Design the part that passes a coil spring's force to the piston seal of a hand pipette. Heights are from the seal's upper face.

- **Seal:** a soft PTFE face, 6.4 mm inside and 8.1 mm outside, to be pressed evenly.
- **Spring:** 0.7 mm steel wire, 8.7 mm outside, 7.3 mm inside, 8.6 mm long when free, 1.37 N/mm. Its upper end rests on a fixed bush at 6.65 mm. The seal needs about 4.3 N.
- **Piston:** 5.00 mm, ground and greased, sliding through the middle. The bush guides it in a 5.2 mm bore; this part must not take over that duty.
- **Cylinder:** bore 9.1 mm at the seal, widening to 9.3 mm near the bush. The part must move freely in it to follow the seal as it settles.
- **Environment:** sample vapour, and autoclaving at 121 °C for 20 minutes with the spring loaded.
- 20,000 are needed a year, one per pipette.

**Material and process.** PVDF stands the 121 °C and moulds well at 20,000 a year. It is unfilled, so there are no glass fibres to score the piston if the two touch.

**Flange.** For 4.3 N the spring must be shortened by 4.3 / 1.37 = 3.14 mm, to about 5.45 mm. That leaves 6.65 − 5.45 = 1.2 mm for the flange. At 8.7 mm across, it covers the seal's face, all but a 0.1 mm sliver at the gate's flat, and has at least 0.2 mm of clearance in the cylinder.

**Neck.** It tapers from 7.12 to 7.0 mm and holds the spring within 0.09 mm of the flange's axis at its foot. Left to the cylinder alone, the two could sit 0.4 mm apart and press the seal off centre. The neck ends at 6.25 mm, 0.4 mm short of the bush, so the whole spring force reaches the seal.

**Bore.** It tapers from 5.4 mm at the seal to 5.24 mm, for draft. It stays wider than the bush's 5.2 mm, which does the guiding.

**Gate.** A flat 0.4 mm deep on the flange carries it, so its scar stands 0.6 mm off the cylinder.

The model, in FreeCAD:

```python
"""Pressure sleeve."""

import FreeCAD as App
import Part
from FreeCAD import Vector

PISTON_D = 5
SEAL_Z = 68
SPRING_BORE = 9.1
CORD = 1.5
SEAL_FLANGE = 0.8
PRESSER_H = 1.2
PRESSER_FLAT = SPRING_BORE / 2 - 0.6
CONE_TOP = 77.5
BUSH_SPIGOT = 1.3
PLATE_Z = 117
PLATE_T = 1.5
MOTOR_Z = PLATE_Z + PLATE_T
CLIP_Z = 137
SEAL_SPRING_Z = SEAL_Z + CORD / 2 + SEAL_FLANGE + PRESSER_H
SPRINGS = {"Seal spring": (0.7, 8.7, 3, 8.6, CONE_TOP - BUSH_SPIGOT - SEAL_SPRING_Z), "Ejector spring": (0.5, 4.6, 16, 25.5, CLIP_Z - MOTOR_Z)}

bore, neck = PISTON_D / 2 + 0.12, PRESSER_H + SPRINGS["Seal spring"][-1] - 0.4  # the neck keeps the spring off the piston
sleeve = Part.makeCylinder(SPRING_BORE / 2 - 0.2, PRESSER_H)
sleeve = sleeve.fuse(Part.makeCone(3.56, 3.5, neck - PRESSER_H, Vector(0, 0, PRESSER_H)))
sleeve = sleeve.cut(Part.makeCone(bore + 0.08, bore, neck))
# a flat keeps the gate's scar off the cylinder's bore
sleeve = sleeve.cut(Part.makeBox(SPRING_BORE, SPRING_BORE, PRESSER_H + 2, Vector(-SPRING_BORE / 2, PRESSER_FLAT, -1)))

result = sleeve.removeSplitter()
Part.show(result)
```
